- A heavy vertical slide is drawn against its column by sprung clamp shoes behind the column's ways. This part pulls one shoe from the front of the slide, where the fitter can reach it.
- Datum: the seat on the slide's front, distances to the rear.
- Slide: a 22 mm hole right through, 388 mm long. At the seat it has a recess of 41 mm diameter, 8.5 mm deep, for a pack of disc springs, 40 mm outside and 20.4 mm bore: two nested pairs, set rim to rim.
- The pack is 9.5 mm high at its working force of 13 kN. The springs must carry the force, not the seat.
- Shoe: ductile iron, threaded M20 from 389.5 to 418 mm.
- In front of the seat there is a round space of 60 mm diameter.
- The force is steady while the slide moves up and down. Coolant and chips reach the front.
- One per machine, 40 a year.

The pull has to cross 388 mm of slide, so this is a long bolt with its thread in the shoe and the springs under its head. The shank is 20 mm in diameter, which passes the springs' 20.4 mm bore and centres them.

Set rim to rim, the pack stands on its bore edges, and these hang 0.8 mm over the slide's 22 mm hole: the 13 kN would rest on the hole's sharp edge. Before the stud is fitted, the two pairs must be turned bore to bore, so that their 40 mm rims bear on the recess's floor and under the head. The model below doesn't have this change yet: it has only the stud, without the springs.

At 13 kN the pack stands 1 mm out of its recess, so the head stays 1 mm clear of the seat. The fitter can check the force by that gap. The head is 52 mm wide and keeps coarse chips out of the 41 mm recess. Coolant and fine chips can still enter by the 1 mm gap, so the recess is packed with grease. A 14 mm hexagon socket, 11 mm deep, lets it be tightened inside the 60 mm space.

The shank is 417 mm long and ends 2 mm inside the shoe's back, with about 25 mm of thread engaged. The 41 mm of thread leaves some in front of the shoe for setting.

In the thread the stress is 13,000 / 245 = 53 MPa, so plain C45 needs no hardening. The stud is turned and threaded between centres because of its length, the socket is sunk, and it is painted.

The part in CadQuery (millimetres):

```python
"""Long stud. The origin lies under the head, 1 mm in front of the slide's seat; z runs out to the front, and the shank to -z."""

import math
import cadquery as cq

COLUMN_WAY_Y = (147, 185, 220)
CLAMP_BOSSES = [(-1, 448, -104), (1, 448, -104), (-1, -185, -168), (1, -185, -60)]  # of each stud: side, height, and y of its seat; y rises to the rear
STUD_LIFT = 1

STUD_SOCKET = (14, 3, 14)  # flats, floor and top
front_y = CLAMP_BOSSES[2][2]

flats, floor, top = STUD_SOCKET
start = front_y - STUD_LIFT - COLUMN_WAY_Y[2] - 28
lead = 1.5

shaft = cq.Workplane("XY", origin=(0, 0, start)).circle(20 / 2).extrude(-start).faces("<Z").chamfer(lead)
head = cq.Workplane("XY").circle(52 / 2).extrude(top).faces(">Z").chamfer(lead)
socket = (
    cq.Workplane("XY", origin=(0, 0, floor))
    .polygon(6, flats / math.cos(math.radians(30)))
    .extrude(top - floor)
)

stud = shaft.union(head).cut(socket)

result = stud
```
